Two carriages, 85 mm apart, carry one stiff tooling plate on a linear axis. This one has no drive nut. Heights are from the runner blocks' tops, x from the carriage's centre (plus is away from its partner), y from mid-width.

- Runner blocks, 34 mm wide, at y ±34: M4 threads on 26 × 26, grease ports at x −23.2. One block sets the sideways position.
- Tooling at height 15.5, y ±33: M5 screws at x ±15, a 5 mm pin at x 0. Height errors strain the guides.
- Slots for this, y 27.5 to 39. Between them a cover at height 12, with ribs down to 6.4 at y 10 to 17 and edges down to 9.5 from y 23.5. Outside them the frame's roof is at 9.5, and slopes from y 43 down to 6.5 at y 45.5; its side walls are at y ±52.8, and the side plugs in them, at height 0, reach in to y ±52.1.
- A 16 mm screw turns at height −9.
- Strips, 14 × 1 mm, end here at y ±33, height 11.
- Spacers, 46 mm long, reach the partner at y ±33.
- The end stop is at x 41.3, within y ±23. Beside it the strips' rollers, 42 mm across and 10 mm wide, at y ±33 and height −10, then reach back to x 28.5.
- Grease enters from either side at x 7. A 3 mm plate, bedded in sealant, closes the grease ways at the inner end; its M3 screws are at y ±47, height 2.5, and y ±5, height 7.7.
- At worst 4,220 N down, 5,000 N along.

Most of the shape is one section, so I extrude it in 6061-T6, saw it, mill three sides and cross-drill it.

Two lands, 39 × 10 mm, rise through the slots. They are milled with the piece resting on its runner seats, to 15.5 ± 0.015 mm, because the tooling lies on both carriages at once. One side face locates its block; the other stands back 0.5 mm, so the second block can settle.

The top dips into troughs under the cover's ribs. An 18 mm hole clears the screw by 1 mm. The middle runs on to x 41.3 as a nose, which meets the stop before the runner blocks can hit anything.

Shelves at the lands' ends seat the spacers and the strip clamps. For grease, holes from both sides meet in a groove across the inner end, and 1 mm jets meter each block's share. With the groove, no hole is deeper than eight diameters.

The model, in CadQuery:

```python
"""Idle carriage. z rises from the module's underside, so the runner blocks' tops, from which the brief counts heights, lie at z = 34.5."""

import math
import cadquery as cq

LENGTH = 375
WIDTH = 110
END, SIDE = LENGTH / 2, WIDTH / 2
AXIS_Z = 25.5
STOP_X = 102.5  # the middle of the carriage pair, when it touches the buffers
CUSHION = 1.2  # what the buffers give before a carriage's nose meets the end block
LEAD_IN = 0.3
THREAD_EDGE = 0.2
DRILL_POINT = 118
PITCH = {2.5: 0.45, 3: 0.5, 4: 0.7, 5: 0.8, 10: 1, 30: 1, 36: 1.5}
CORE = {3: 2.5, 4: 3.3, 5: 4.2, 30: 29, 36: 34.5}
LAND_Y = 33  # centre line of the lands and strips
STRIP_W, STRIP_T, STRIP_Z = 14, 1, 45.5  # Z: underside of the upper run
RAIL_Y = 34
RAIL_Z = 10.5
RUNNER_W = 34
RUNNER_H = 24
RUNNER_L = 40.3
RUNNER_HOLES = 26
CAP_L = 6.1
CAP_X = (RUNNER_L + CAP_L) / 2  # middle of a return cap, where the block has its top grease port
FOLLOWER_GAP = 0.5  # the side face at -y locates its runner block; the one at +y stands back by so much
COVER_SCREW_Y, COVER_SCREW_Z = 13.5, 44.5
COVER_BOSS_D = 7.2
CARRIAGE_PITCH, CARRIAGE_L = 85, 60  # L: over the wings
NOSE_X, NOSE_HALF, NOSE_R = END - STOP_X - CARRIAGE_PITCH / 2 - CUSHION, 23, 8  # the hub runs on between the rollers as a dead stop
LAND_L, LAND_W, LAND_Z = 39, 10, 50
LAND_SCREW_PITCH, PIN_D, LUBE_X = 30, 5, 7  # M5 threads and a 5 H7 pin hole for the tooling; the grease port
LAND_HOLE_DEPTH, PIN_DRILL, CLAMP_THREAD, BRIDGE_THREAD = 10, 4.8, 8, 5.5
SEAT_Z, HUB_HALF = RAIL_Z + RUNNER_H, RAIL_Y - RUNNER_W / 2
WING_Y, WING_Z, DECK_Z, HUB_TOP, HUB_R, HUB_HOLE = 51.5, 40.3, 43, 45.5, 19, 18
RUNNER_SCREW_Z, RUNNER_CLEAR, RUNNER_CBORE_D = 37.5, 4.3, 7.4
BRIDGE_SCREW_PITCH = 34
SHELF_Z = 46.3  # seat of the bridge plates and the strip clamps, which squeeze the strip by a fifth
CLAMP_L = 11
CLAMP_X = (LAND_L + CLAMP_L) / 2 + 0.2  # so close that the land's end keeps the clamp from turning
RIB_W = 4.6  # each clamp seats on a rib between the prongs of the strip's end
GRIP_XS, GRIP_W, GRIP_DEPTH = (23, 26.5), 1.6, 0.4  # cross grooves into which it presses the prongs
BRIDGE_X = (BRIDGE_SCREW_PITCH - CARRIAGE_PITCH) / 2
LUBE_Z, LUBE_THREAD, LUBE_DEPTH = 37, 5.5, 18  # the M3 nipples' cross holes
NIPPLE_Y, NIPPLE_FLAT, NIPPLE_NOTCH_R = 50, 4, 2.4  # each seats in a notch of the wing tip, so that it passes the side plugs
PORT_THREAD = 4
GALLERY_D, GALLERY_Y, GALLERY_Z = 5, 39.5, 38.3
DUCT_W, DUCT_DEPTH = 2.4, 3  # the groove
FEED_D, JET_D = 1.5, 1  # the holes to a runner block; the jet meters its share
FEED_DEPTH = CARRIAGE_L / 2 - CAP_X + JET_D / 2
PLATE_THREAD = 6
PLATE_SCREWS = [(47, 37), (5, 42.2)]
BOTH = (1, -1)


def hole(*steps, lead=LEAD_IN, point=False):
    """What a stepped hole takes out below z = 0. steps: (diameter, depth); lead: its chamfer; point: it ends in the drill's cone."""
    r = steps[0][0] / 2
    profile = [(0, 0), (r + lead, 0), (r, -lead)] if lead else [(0, 0), (r, 0)]
    for k, (d, depth) in enumerate(steps):
        if k:
            profile.append((d / 2, -steps[k - 1][1]))
        profile.append((d / 2, -depth))
    d, depth = steps[-1]
    profile.append((0, -depth - point * d / 2 / math.tan(math.radians(DRILL_POINT / 2))))
    return cq.Workplane("XZ").polyline(profile).close().revolve(360, (0, 0, 0), (0, 1, 0))


def drill_depth(m, thread):
    """A blind tapped hole is drilled three pitches deeper than its thread."""
    return thread + 3 * PITCH[m]


def tapped(m, thread, lead=THREAD_EDGE):
    return hole((m, thread), (CORE[m], drill_depth(m, thread)), lead=lead, point=True)


def placed(cutter, plane, spots):
    """Copies of a cutter at the spots of a plane."""
    return cq.Workplane(plane).pushPoints(spots).eachpoint(lambda spot: cutter.val().moved(spot), True)


def pairs(y, *zs):
    return [(s * y, z) for s in BOTH for z in zs]


RUNNER_SCREWS = [(u * RUNNER_HOLES / 2, s * RAIL_Y + v * RUNNER_HOLES / 2) for s in BOTH for u in BOTH for v in BOTH]
PLATE_HOLES = [spot for y, z in PLATE_SCREWS for spot in pairs(y, z)]
IDLE_DATUM = -1
TROUGH_Z = COVER_SCREW_Z - COVER_BOSS_D / 2 - 0.7
DECK_SLOPE = [(LAND_Y + LAND_W / 2 + 6.2, WING_Z, 1), (LAND_Y + LAND_W / 2 + 3.2, DECK_Z, 1)]
TROUGH = [(COVER_SCREW_Y + 5.8, DECK_Z, 1), (COVER_SCREW_Y + 3, TROUGH_Z, 2), (COVER_SCREW_Y - 3, TROUGH_Z, 2), (COVER_SCREW_Y - 5.5, HUB_TOP, 2)]

# the extruded section, from the corners (across, up, radius) of one half
inner, outer = LAND_Y - LAND_W / 2, LAND_Y + LAND_W / 2
keel_z = AXIS_Z - HUB_R
half = [
    (8, keel_z, 12), (HUB_HALF, keel_z + HUB_HALF - 8, 0), (HUB_HALF, SEAT_Z, 0), (WING_Y, SEAT_Z, 0), (WING_Y, WING_Z, 0), *DECK_SLOPE,
    (outer, DECK_Z, 0), (outer, LAND_Z, 0), (inner, LAND_Z, 0), (inner, DECK_Z, 0), *TROUGH]
corners = [*half, *[(-y, z, r) for y, z, r in reversed(half)]]
body = (
    cq.Workplane("YZ", origin=(-CARRIAGE_L / 2, 0, 0))
    .polyline([(y, z) for y, z, _ in corners]).close()
    .pushPoints([(0, AXIS_Z)]).circle(HUB_HOLE / 2)
    .extrude(CARRIAGE_L / 2 + NOSE_X)
)
for radius in (1, 2, 12):
    spots = [(y, z) for y, z, r in corners if r == radius]
    body = (
        body.edges("|X")
        .filter(lambda e: any(math.dist((e.Center().y, e.Center().z), s) < 1e-4 for s in spots))
        .fillet(radius)
    )

# the follower block is free sideways
body = body.cut(
    cq.Workplane("XY", origin=(0, -IDLE_DATUM * RAIL_Y, RAIL_Z))
    .box(2 * CARRIAGE_L, RUNNER_W + 2 * FOLLOWER_GAP, RUNNER_H, centered=(True, True, False))
)
# room for the rollers beside the nose
body = body.cut(
    cq.Workplane("XY")
    .pushPoints([(CARRIAGE_L, s * (NOSE_HALF + SIDE / 2)) for s in BOTH])
    .rect(CARRIAGE_L, SIDE).extrude(LAND_Z)
    .edges("|Z").fillet(NOSE_R)
)
# shelves for the clamps and the bridge plates
body = body.cut(
    cq.Workplane("XY", origin=(0, 0, SHELF_Z))
    .pushPoints([(way * (LAND_L + CARRIAGE_L) / 2, 0) for way in BOTH])
    .rect(CARRIAGE_L, WIDTH).extrude(LAND_Z)
)
# beds for the strip's prongs, beside the rib
ribs = (
    cq.Workplane("XY", origin=(0, 0, STRIP_Z))
    .pushPoints([(LAND_L / 2, s * LAND_Y) for s in BOTH])
    .slot2D(2 * CLAMP_X - LAND_L + RIB_W, RIB_W).extrude(STRIP_T)
)
beds = (
    cq.Workplane("XY", origin=(0, 0, STRIP_Z))
    .pushPoints([(LAND_L, s * LAND_Y) for s in BOTH])
    .rect(LAND_L, STRIP_W).extrude(STRIP_T)
    .cut(ribs)
)
body = body.cut(beds)
# their grooves
body = body.cut(
    cq.Workplane("XY", origin=(0, 0, STRIP_Z))
    .pushPoints([(x, s * LAND_Y + t * (RIB_W + LAND_W) / 2) for x in GRIP_XS for s in BOTH for t in BOTH])
    .slot2D(LAND_W, GRIP_W, 90).extrude(-GRIP_DEPTH)
)

for x, z, cutter in (
        (LAND_SCREW_PITCH / 2, LAND_Z, tapped(5, LAND_HOLE_DEPTH, LEAD_IN)),
        (-LAND_SCREW_PITCH / 2, LAND_Z, tapped(5, LAND_HOLE_DEPTH, LEAD_IN)),
        (0, LAND_Z, hole((PIN_D, LAND_HOLE_DEPTH), (PIN_DRILL, LAND_HOLE_DEPTH + 1), point=True)),
        (LUBE_X, LAND_Z, hole((3, PORT_THREAD), (CORE[3], LAND_Z - LUBE_Z), lead=THREAD_EDGE, point=True)),
        (CLAMP_X, SHELF_Z, hole((3, CLAMP_THREAD), (CORE[3], SHELF_Z - SEAT_Z), lead=THREAD_EDGE)),
        (BRIDGE_X, SHELF_Z, tapped(3, BRIDGE_THREAD))):
    body = body.cut(placed(cutter, cq.Plane((0, 0, z), (1, 0, 0), (0, 0, 1)), [(x, s * LAND_Y) for s in BOTH]))

body = (
    body.copyWorkplane(cq.Workplane("XY", origin=(0, 0, DECK_Z)))
    .pushPoints(RUNNER_SCREWS)
    .cboreHole(RUNNER_CLEAR, RUNNER_CBORE_D, DECK_Z - RUNNER_SCREW_Z, DECK_Z - SEAT_Z)
)
# the outer counterbores are open to the wing tips
body = body.cut(
    cq.Workplane("XY", origin=(0, 0, RUNNER_SCREW_Z))
    .rarray(RUNNER_HOLES, 2 * WING_Y, 2, 2)
    .rect(RUNNER_CBORE_D, 2 * (WING_Y - RAIL_Y) - RUNNER_HOLES)
    .extrude(DECK_Z - RUNNER_SCREW_Z)
)
# notches for the nipples
body = body.cut(
    cq.Workplane("XY")
    .pushPoints([(LUBE_X, s * (NIPPLE_Y + NIPPLE_NOTCH_R)) for s in BOTH])
    .slot2D(NIPPLE_FLAT + 2 * NIPPLE_NOTCH_R, 2 * NIPPLE_NOTCH_R).extrude(DECK_Z)
)

# grease ways
cross_hole = hole((3, LUBE_THREAD), (CORE[3], LUBE_DEPTH), lead=0, point=True)
for s in BOTH:
    body = body.cut(placed(cross_hole, cq.Plane((LUBE_X, s * NIPPLE_Y, LUBE_Z), (0, 0, s), (0, s, 0)), [(0, 0)]))
inner_end = cq.Plane((-CARRIAGE_L / 2, 0, 0), (0, -1, 0), (-1, 0, 0))
body = body.cut(
    cq.Workplane(inner_end)
    .pushPoints([(0, LUBE_Z)])
    .slot2D(2 * GALLERY_Y + DUCT_W, DUCT_W).extrude(-DUCT_DEPTH)
)
for face, spots, cutter in (
        (inner_end, pairs(GALLERY_Y, GALLERY_Z), hole((GALLERY_D, CARRIAGE_L / 2 + LUBE_X), lead=0, point=True)),
        (inner_end, pairs(RAIL_Y, LUBE_Z), hole((FEED_D, FEED_DEPTH), lead=0, point=True)),
        (inner_end, PLATE_HOLES, tapped(3, PLATE_THREAD)),
        (cq.Plane((-CAP_X, 0, SEAT_Z), (0, 1, 0), (0, 0, -1)), pairs(RAIL_Y, 0), hole((JET_D, LUBE_Z - SEAT_Z), lead=0, point=True))):
    body = body.cut(placed(cutter, face, spots))

result = body
```
